This shaft takes the torque of a gearbox's first planet carrier to the three planets of the output stage. Measure from the front face of the bearing that carries its front end.

- Front bearing: 5 mm bore, 2.5 mm wide, inner ring 6.2 mm outside, pressed on last, from the front. A 7 mm hole surrounds the shaft for the next 2 mm.
- Planets: 40 teeth, module 0.4, 20°, on a 12 mm radius, from 4.85 to 12.85 mm. The shaft enters them from behind.
- Carrier: a hexagonal hole, 5 mm across flats, from 15.2 to 19.7 mm. It has no bearing of its own and hangs on this shaft.
- Another shaft turns from 20.1 mm on.
- Peak torque 4 N m, 333 N at each planet; 240 rpm, in grease.
- The planets should share the load evenly.
- One for each of 2,000 gearboxes a year, with unground teeth.

Planets of 8 mm pitch radius at 12 mm leave 4 mm for the sun, which makes 20 teeth. It has only the front bearing, so its teeth can float between the three planets and share the load.

The teeth are 8.2 mm long and overlap the planets by 0.1 mm at each end. The root stress is 333 / (8 × 0.4) × 4.3 = 450 MPa, so the material is 16MnCr5 with a case of 0.08 mm over a tough core. Their front ends are chamfered to slide into mesh.

Behind them a 6.8 mm collar stays under the 7 mm root circle, so the hob runs out freely. The tail is a milled hexagon, 5.04 mm across flats, pressed into the carrier. It sees about 170 MPa in torsion at 4 N m.

The front journal is ground to 5.005 mm for a tight inner ring. A 5.8 mm neck is the bearing's shoulder and clears the hole around it by 0.6 mm.

CAD program (CadQuery, mm):

```python
"""Second sun."""

import math
import cadquery as cq

LEAD = 0.3
K5 = 0.005
CENTRE_BEARING = (5, 8, 2.5, 6.2)  # MR85ZZ
MODULE, PRESSURE_ANGLE = 0.4, 20
SUN_TEETH = 20
THINNING = 0.01
TOOTH_LEAD = 0.3
OUTPUT_PLANET_W = 8
WASHER_T = 0.3
END_PLAY = 0.05
CENTRE_AT = 2.2
FLANGE_BACK_AT = 6.7
OUTPUT_PLANET_AT = FLANGE_BACK_AT + WASHER_T + END_PLAY
SUN_OVERHANG, SUN_NECK_D, SUN_COLLAR_D, SUN_TAIL_D = 0.1, 5.8, 6.8, 6
HEX_AF = 5
HEX_TIGHT = 0.04
HEX_AT = 17.4
HEX_LEAD = 0.7
CARRIER_AT = 19.7
CARRIER_T = 2.2
CARRIER_BACK_AT = CARRIER_AT + CARRIER_T


def polar(radius, angle):
    return radius * math.cos(math.radians(angle)), radius * math.sin(math.radians(angle))


def tip_d(teeth):
    return MODULE * (teeth + 2)


def flank(teeth, thinning=THINNING):
    """The root radius, and three (radius, half angle) points on an involute flank, from root to tip."""
    pitch = MODULE * teeth / 2
    base = pitch * math.cos(math.radians(PRESSURE_ANGLE))
    low, high = pitch - 1.25 * MODULE, pitch + MODULE
    involute = lambda r: math.tan(math.acos(base / r)) - math.acos(base / r)
    half = (math.pi * MODULE / 2 - thinning) / (2 * pitch) + involute(pitch)
    return low, [(r, math.degrees(half - involute(r))) for r in (max(low, base), pitch, high)]


def tooth_gaps(teeth, z, length, thinning=THINNING):
    """What the hob takes out of a blank; a tooth lies on +x."""
    root, points = flank(teeth, thinning)
    (foot, foot_half), (pitch, pitch_half), (tip, tip_half) = points
    step = 360 / teeth
    gaps = (
        cq.Workplane("XY", origin=(0, 0, z))
        .circle(tip_d(teeth) / 2 + MODULE)
        .moveTo(*polar(root, -foot_half))
    )
    for a in (k * step for k in range(teeth)):
        if foot > root:
            gaps = gaps.lineTo(*polar(foot, a - foot_half))
        gaps = (
            gaps.threePointArc(polar(pitch, a - pitch_half), polar(tip, a - tip_half))
            .threePointArc(polar(tip, a), polar(tip, a + tip_half))
            .threePointArc(polar(pitch, a + pitch_half), polar(foot, a + foot_half))
        )
        if foot > root:
            gaps = gaps.lineTo(*polar(root, a + foot_half))
        gaps = gaps.threePointArc(polar(root, a + step / 2), polar(root, a + step - foot_half))
    return gaps.close().extrude(length)


tip, nose = tip_d(SUN_TEETH), CENTRE_BEARING[0] + K5
neck, first, last = CENTRE_AT + CENTRE_BEARING[2], OUTPUT_PLANET_AT - SUN_OVERHANG, OUTPUT_PLANET_AT + OUTPUT_PLANET_W + SUN_OVERHANG

blank = (
    cq.Workplane("XZ", origin=(0, 0, -CENTRE_AT))
    .polyline([
        (0, CENTRE_AT),
        (nose / 2 - LEAD, CENTRE_AT),
        (nose / 2, CENTRE_AT + LEAD),
        (nose / 2, neck),
        (SUN_NECK_D / 2, neck),
        (SUN_NECK_D / 2, first),
        (tip / 2 - TOOTH_LEAD, first),
        (tip / 2, first + TOOTH_LEAD),
        (tip / 2, last),
        (SUN_COLLAR_D / 2, last),
        (SUN_COLLAR_D / 2, HEX_AT),
        (SUN_TAIL_D / 2, HEX_AT),
        (SUN_TAIL_D / 2, CARRIER_BACK_AT - HEX_LEAD),
        (SUN_TAIL_D / 2 - HEX_LEAD, CARRIER_BACK_AT),
        (0, CARRIER_BACK_AT),
    ])
    .close()
    .revolve(360, (0, 0), (0, 1))
)

# the hexagon that the first carrier drives
around_hex = (
    cq.Workplane("XY", origin=(0, 0, HEX_AT - CENTRE_AT))
    .circle(SUN_TAIL_D)
    .polygon(6, (HEX_AF + HEX_TIGHT) / math.cos(math.radians(30)))
    .extrude(CARRIER_BACK_AT - HEX_AT)
)

sun = blank.cut(tooth_gaps(SUN_TEETH, first - CENTRE_AT, last - first)).cut(around_hex)

result = sun
```
